- Closes the front or the rear of a leak-proof tub for reagent bottles in a laboratory cabinet. The front one also fixes the tub to the wall before it.
- Datum: middle of the tub's underside.
- Tub: a U-shaped trough of 1.5 mm stainless sheet, 575 mm wide and 350 mm high outside, outer bend radius 3 mm. The joint must hold liquid to the brim.
- Wall in front: flat 1.5 mm sheet with 5 mm holes, 304 mm either side of the middle and 285 mm up. Fixing is from its front.
- With the cabinet's back off, the tub slides out rearward over two wheels, 295.5 to 320.5 mm from the middle, which stand 30 mm above its underside. It passes between flanges 325 mm from the middle.
- Liquids: formalin, ethanol, xylene.
- 800 a year, front and rear interchangeable.

The fixing holes lie 304 mm from the middle, outside the trough's 287.5 mm, so a screw there never pierces the wet space. To reach them the sheet has an ear at each upper corner, out to 316 mm, which still passes between the flanges with 9 mm to spare.

The ears begin 270 mm up. Carried down to the floor, they would strike the wheels when the tub is drawn out.

Below the ears the outline follows the trough: 575 mm wide, with 3 mm corners to match its bends, so that the weld runs along an even edge. Each ear has a 3.3 mm hole into which a tapping screw cuts its own thread, so nothing has to be held behind it.

It is a flat laser-cut blank of 1.5 mm 304, the trough's own gauge and steel, which suits the weld and bears the reagents. Front and rear use the same blank; the rear ears stay unused.

The part in CadQuery (millimetres):

```python
"""Tub side, drawn lying flat: Y runs up from the tub's underside, Z through the sheet. Front and rear are alike; the front one is screwed to the wall before the tub by its ears."""

import cadquery as cq

SIDES = (-1, 1)

T = 1.5
PILOT = 3.3
TUB = (575, 179, 350)
TUB_SCREW_Z = 285
TUB_SCREWS = [(304 * s, TUB_SCREW_Z) for s in SIDES]

ear, z = TUB_SCREW_Z - 15, TUB[2]
ears = (
    cq.Workplane("XY", origin=(0, ear, 0))
    .box(2 * 316, z - ear, T, centered=(True, False, False))
)

result = (
    cq.Workplane("XY")
    .box(TUB[0], z, T, centered=(True, False, False))
    .union(ears)
    .edges("|Z and <Y")
    .fillet(2 * T)
    .edges("|Z and (<X or >X)")
    .fillet(4)
    .faces(">Z")
    .workplane(origin=(0, 0, 0))
    .pushPoints(TUB_SCREWS)
    .hole(PILOT)
)
```
